- Front wall of a small petrol UAV's fuselage. It carries engine, nose gear and cowl. 12 a year.
- Datum: centreline and belly; (left, up) in mm.
- Shell inside: 187 wide, 177 high, crowned 2°.
- Side plates: tabs 3 thick, 20 high, from ±90.5 outward, at 60 and 130 up.
- Engine: four M5 bolts at (±37, 20) and (±37, 120), tightened to 1.2 kN; 130 N each along the flight axis.
- Nose gear: four M4 at (±18, 22) and (±18, 86), about 150 N each.
- Servo brackets: M4 at (60, 38), (60, 62), (−63.6, 106), (−63.6, 122).
- Cowl: M3 screws from both sides at 30, 95 and 155 up.
- Grommets for 21 holes in 9 mm sheet at (62, 140) and (−64, 146).
- Two electronic boxes: 2.9 mm tapping screws at (±36, 148), (−68, 13), (−68, 85).
- Fuel, oil and vibration.

Almost every demand is a hole at a fixed place, so a laser-cut plate suits it, and plywood bonds well to the frame. The grommets call for 9 mm. That also houses T-nut barrels, which are 6 mm long for M5 and 8 mm for M4, so every bolt can be tightened from the front alone.

Under an M5 T-nut's 15 mm flange, 1.2 kN presses on 143 mm², or 8.4 MPa, which birch plywood bears.

The cowl's screws arrive edge-on, where a thread in plywood would strip. Each meets a steel cross dowel in a 6.1 mm hole, 85 mm from the centreline. Its 3.2 mm way is drilled from the edge at mid-thickness and leaves 2.9 mm of wood on each side.

Notches 3.2 mm deep take the side plates' tabs and set the height. Varnish keeps out fuel and oil.

The part in build123d (millimetres):

```python
"""Firewall. The plate has x to the left from the centreline, y up with the belly's outer face at y = 330, z forward from the rear face.

The constants and frames have the fuselage's axes: x forward from the plate's front face, y to the left, z up with the belly at z = 330.
"""

import math
from build123d import *

LEFT, RIGHT = 1, -1
SIDES = {LEFT: "Left", RIGHT: "Right"}
BOND, THIN_BOND = 0.2, 0.09  # epoxy line between shell and side plates; between shell and firewall
FIT = 0.1  # play a side of a tab in its slot
CLEAR = {3: 3.2, 4: 4.5, 5: 5.5, 6: 6.6, 8: 8.2}  # the hole that a screw passes
POD_HALF, BELLY = 95, 330
POD = [(-1680, 435, 487, 13, 10, 10), (-1600, 433, 488, 14, 10, 10), (-1420, 432, 490, 22, 18, 18),
       (-1300, 430, 492, 26, 21, 21), (-1090, 424, 497, 33, 26, 24), (-970, 412, 499, 40, 28, 24),
       (-850, 387, 502, 52, 32, 24), (-740, 354, 505, 69, 30, 20), (-660, 334, 508, 82, 24, 14),
       (-600, BELLY, 511, 89, 18, 11), (-540, BELLY, 513, 93, 13, 9), (-460, BELLY, 515, POD_HALF, 8, 8),
       (0, BELLY, 510, POD_HALF, 8, 8), (40, BELLY, 510, POD_HALF, 8, 8)]
POD_WALL = 1.3
CROWN = 2  # deck and belly fall away from the seam, as draft
COWL_SCREWS_Z, CROSS_DOWEL_Y, CROSS_DOWEL_D, COWL_SCREW_DEPTH = (360, 425, 485), 85, 6, 16
FIREWALL_T = 9
DOUBLER_T = 3
POD_ROOM = POD_WALL + THIN_BOND
DOUBLER_Y = POD_HALF - POD_WALL - BOND - DOUBLER_T
TAB = 20
DOUBLER_TABS_Z = (390, 460)
FIREWALL_WAYS, GROMMET = ((62, 470), (-64, 476)), (17, 21, 26)  # bore, seat, lips
HORN_T = 2
ROD_SPAN = 60
NOSE_X = 124
NOSE_Z = 83
NOSE_RAKE = 15
BLOCK_SCREWS = [(y, z) for y in (-18, 18) for z in (352, 416)]
TILLER_Z = 352.6
TILLER_H = 10
STEERING_SCREWS_Z, THROTTLE_SCREWS_Z = (368, 392), (436, 452)
HUB_X, THRUST_Z, DOWN_THRUST = 238, 388, 2
THROTTLE_AT = (-138, 44)
THROTTLE_SPAN, THROTTLE_SKEW = 90, 45  # the rod runs back and to the right, to a servo on the firewall
RAIL_Y = 37
ISOLATORS_Z = (350, 450)
IGNITION_AT, REGULATOR_AT, BOX_EARS = (0, 478), (-68, 379), 36


def tan(angle):
    return math.tan(math.radians(angle))


NOSE = Pos(NOSE_X, 0, NOSE_Z) * Rot(0, -NOSE_RAKE, 0)  # z up the steering axis
ENGINE = Pos(HUB_X, 0, THRUST_Z) * Rot(0, DOWN_THRUST, 0)
STEERING_LINK = NOSE * Plane((0, 0, TILLER_Z + TILLER_H - HORN_T / 2), (0, 1, 0), (-1, 0, 0)).location
THROTTLE_LINK = ENGINE * Plane((THROTTLE_AT[0], 0, THROTTLE_AT[1]), (0, 1, 0), (-1, 0, 0)).location * Rot(0, -180 + THROTTLE_SKEW, 0)
STEERING_SERVO, THROTTLE_SERVO = STEERING_LINK * Pos(ROD_SPAN, 0, 0), THROTTLE_LINK * Pos(THROTTLE_SPAN, 0, 0) * Rot(0, 180 - THROTTLE_SKEW, 0)
FOOT = (Align.CENTER, Align.CENTER, Align.MIN)


def aim(at, toward):
    return Plane(at, z_dir=toward).location


def rod(a, b, d, mode=Mode.ADD):
    """A round bar, or a bore, from a to b in the part that is being built."""
    a, b = Vector(a), Vector(b)
    with Locations(aim(a, b - a)):
        Cylinder(d / 2, (b - a).length, align=FOOT, mode=mode)


def bore(a, b, d):
    rod(a, b, d, Mode.SUBTRACT)


def window(xs, ys, radius=0, mode=Mode.SUBTRACT):
    """A rectangle between these limits in the sketch that is being drawn."""
    with Locations((sum(xs) / 2, sum(ys) / 2)):
        size = abs(xs[1] - xs[0]), abs(ys[1] - ys[0])
        RectangleRounded(*size, radius, mode=mode) if radius else Rectangle(*size, mode=mode)


def holes(places, d):
    with Locations(*places):
        Circle(d / 2, mode=Mode.SUBTRACT)


def about(middle, width):
    return middle - width / 2, middle + width / 2


def faired(rows, x):
    """The row at x, on curves that pass through the given rows and never overshoot them."""
    k = min(max(sum(row[0] <= x for row in rows) - 1, 0), len(rows) - 2)
    h = rows[k + 1][0] - rows[k][0]
    t = (x - rows[k][0]) / h

    def slope(i, column):
        rates = [(rows[j + 1][column] - rows[j][column]) / (rows[j + 1][0] - rows[j][0]) for j in (max(i - 1, 0), min(i, len(rows) - 2))]
        return 2 * rates[0] * rates[1] / sum(rates) if rates[0] * rates[1] > 0 else 0

    return [(1 + 2 * t) * (1 - t) ** 2 * rows[k][c] + t * (1 - t) ** 2 * h * slope(k, c)
            + t * t * (3 - 2 * t) * rows[k + 1][c] + t * t * (t - 1) * h * slope(k + 1, c) for c in range(1, len(rows[0]))]


def section(rows, x, inset=0, past=None):
    """The (y, z) outline at x; with past, only the left half, carried so far beyond the seam."""
    low, high, half, upper, lower = faired(rows, x)
    low, high, half, fall = low + inset, high - inset, half - inset, tan(CROWN)
    side = [(half, low + half * fall), (half, high - half * fall)]
    if past is None:
        outline = [(0, low), *side, (0, high), *[(-y, z) for y, z in side[::-1]]]
    else:
        outline = [(-past, low - past * fall), *side, (-past, high + past * fall)]
    with BuildSketch() as sketch:
        Polygon(*outline, align=None)
        for (_, z), radius in zip(side, (lower, upper)):
            fillet([v for v in sketch.vertices() if abs(abs(v.X) - half) < 1e-6 and abs(v.Y - z) < 1e-6], radius - inset)
    return sketch.face()


def doubler_notches():
    for side in SIDES:
        for z in DOUBLER_TABS_Z:
            window((side * (DOUBLER_Y - FIT), side * POD_HALF), about(z, TAB + 2 * FIT))


def box_screws():
    """Where the ignition module and the regulator are screwed to the firewall."""
    return [*[(IGNITION_AT[0] + s * BOX_EARS, IGNITION_AT[1]) for s in SIDES], *[(REGULATOR_AT[0], REGULATOR_AT[1] + s * BOX_EARS) for s in SIDES]]


def bracket_screws(name):
    """Where a servo's bracket is screwed to the firewall."""
    servo, heights = {"steering": (STEERING_SERVO, STEERING_SCREWS_Z), "throttle": (THROTTLE_SERVO, THROTTLE_SCREWS_Z)}[name]
    return [(servo.position.Y, z) for z in heights]


def cross_dowels():
    return [(side * CROSS_DOWEL_Y, z) for side in SIDES for z in COWL_SCREWS_Z]


with BuildSketch() as outline:
    add(section(POD, -FIREWALL_T, POD_ROOM))
    doubler_notches()
    holes([(side * RAIL_Y, z) for side in SIDES for z in ISOLATORS_Z], 6.5)
    holes([*BLOCK_SCREWS, *bracket_screws("steering"), *bracket_screws("throttle")], 5.5)
    holes(cross_dowels(), CROSS_DOWEL_D + FIT)
    holes(FIREWALL_WAYS, GROMMET[1])
    holes(box_screws(), 2)
with BuildPart() as firewall:
    extrude(outline.sketch, FIREWALL_T, dir=(0, 0, 1))
    for side in SIDES:
        for z in COWL_SCREWS_Z:
            bore((side * POD_HALF, z, FIREWALL_T / 2), (side * (POD_HALF - COWL_SCREW_DEPTH), z, FIREWALL_T / 2), CLEAR[3])

result = firewall.part
```
